This gear takes the drive of a tiny toy motor round a corner and into a spur train, turning freely on a fixed steel shaft 2.3 mm thick. Distances along the shaft start at the motor's axis, which crosses it squarely: the motor's 8-tooth pinion (module 0.35, 20°, shift +0.3) lies 5.7 to 7.95 mm out from the shaft's axis and must turn the gear at a fifth of its 9,000 rpm, while a 44-tooth wheel (module 0.35, shift −0.3) on a parallel axis 9.8 mm away occupies +0.3 to +1.5 mm and must turn 44/12 times slower than the gear. A fixed thrust boss stands at −3.7 mm, another loose gear begins at +2.0 mm, and the case leaves a radius of 7.7 mm; the motor stalls at 0.045 N·mm, everything runs dry, and 200,000 are needed a year.

The two ratios call for 40 crown teeth and a 12-tooth pinion, made as one acetal moulding that runs dry on steel. Loads are tiny: 0.045 × 5 / 7 = 0.03 N at the crown.

The crown teeth lie between radii of 6.55 and 7.45 mm. The motor's pinion overhangs them at both ends, so its exact height does not matter. The 1 mm disc begins at −2.0 mm, 0.16 mm clear of that pinion's tips.

The spur pinion runs on to +1.9 mm, past its wheel and just short of the next gear. Its roots leave 0.59 mm of wall round the 2.35 mm bore. A 4.2 mm hub at the back takes the thrust, so the disc never rubs.

Both sets of teeth lie in one mould half, which keeps them concentric. The pin gate is on the disc's back, beside the hub, so its mark stays off the thrust face.

CAD program (CadQuery, mm):

```python
"""Face gear. Crown teeth that take the motor's pinion, and the first spur pinion. Its z runs along the shaft, from the motor's axis."""

import math
import cadquery as cq

LEAD_IN = 0.3
MODULE = 0.35
PRESSURE_ANGLE = math.radians(20)
SHIFT = 0.3
ADDENDUM = 0.95  # in modules, of a pinion
BACKLASH = 0.05  # off each spur tooth; a crown tooth is thinned by three times as much
MOTOR_TEETH = 8
CROWN_TEETH = 40
PINION_TEETH = 12
GEAR_HUB = 4.2
CROWN_WIDTH = 0.9
CROWN_BACK, CROWN_DISC, CROWN_END = -3.6, (-3.0, -2.0), 1.9  # z
SHAFT_D = 2.3
GEAR_BORE = SHAFT_D + 0.05


def bore(d, mouth, end):
    """A straight hole with a lead-in at its mouth."""
    lead = LEAD_IN / 2
    return (
        cq.Workplane("XZ")
        .polyline([(0, mouth - lead), (d / 2 + 2 * lead, mouth - lead), (d / 2, mouth + lead), (d / 2, end), (0, end)])
        .close()
        .revolve(360, (0, 0), (0, 1))
    )


def teeth(count, shift, z):
    """An involute pinion's outline at height z, with a tooth on +x."""
    pitch = MODULE * count / 2
    base, root, tip = pitch * math.cos(PRESSURE_ANGLE), pitch - MODULE * (1.25 - shift), pitch + MODULE * (ADDENDUM + shift)
    half = (MODULE * (math.pi / 2 + 2 * shift * math.tan(PRESSURE_ANGLE)) - BACKLASH) / (2 * pitch) + math.tan(PRESSURE_ANGLE) - PRESSURE_ANGLE

    def flank(r):
        roll = math.acos(min(base / r, 1))
        return half - math.tan(roll) + roll

    def spot(r, angle):
        return (r * math.cos(angle), r * math.sin(angle))

    step = 2 * math.pi / count
    radii = (root, (max(base, root) + tip) / 2 - 0.1 * MODULE, tip)
    outline = cq.Workplane("XY", origin=(0, 0, z)).moveTo(*spot(root, -flank(root)))
    for k in range(count):
        up = [spot(r, k * step - flank(r)) for r in radii]
        down = [spot(r, k * step + flank(r)) for r in reversed(radii)]
        if k:
            outline = outline.lineTo(*up[0])
        outline = outline.threePointArc(up[1], up[2]).lineTo(*down[0]).threePointArc(down[1], down[2])
    return outline.close()


pitch, datum = MODULE * CROWN_TEETH / 2, -MODULE * (MOTOR_TEETH / 2 + SHIFT)
rim, tip, foot = pitch + CROWN_WIDTH / 2, datum + 0.85 * MODULE, CROWN_DISC[1] - 0.1
flank = [(MODULE * math.pi / 4 - 1.5 * BACKLASH - (z - datum) * math.tan(PRESSURE_ANGLE), z) for z in (foot, tip)]

hub = cq.Workplane("XY", origin=(0, 0, CROWN_BACK)).circle(GEAR_HUB / 2).extrude(CROWN_DISC[0] - CROWN_BACK)
disc = cq.Workplane("XY", origin=(0, 0, CROWN_DISC[0])).circle(rim + 0.1).extrude(CROWN_DISC[1] - CROWN_DISC[0])
pinion = teeth(PINION_TEETH, SHIFT, CROWN_DISC[1]).extrude(CROWN_END - CROWN_DISC[1])
gear = disc.union(hub).union(pinion)

tooth = (
    cq.Workplane("XZ", origin=(0, rim, 0))
    .polyline(flank + [(-x, z) for x, z in reversed(flank)])
    .close()
    .extrude(CROWN_WIDTH)
)
for k in range(CROWN_TEETH):
    gear = gear.union(tooth.rotate((0, 0, 0), (0, 0, 1), (k + 0.5) * 360 / CROWN_TEETH))

result = gear.cut(bore(GEAR_BORE, CROWN_BACK, CROWN_END + 1))
```
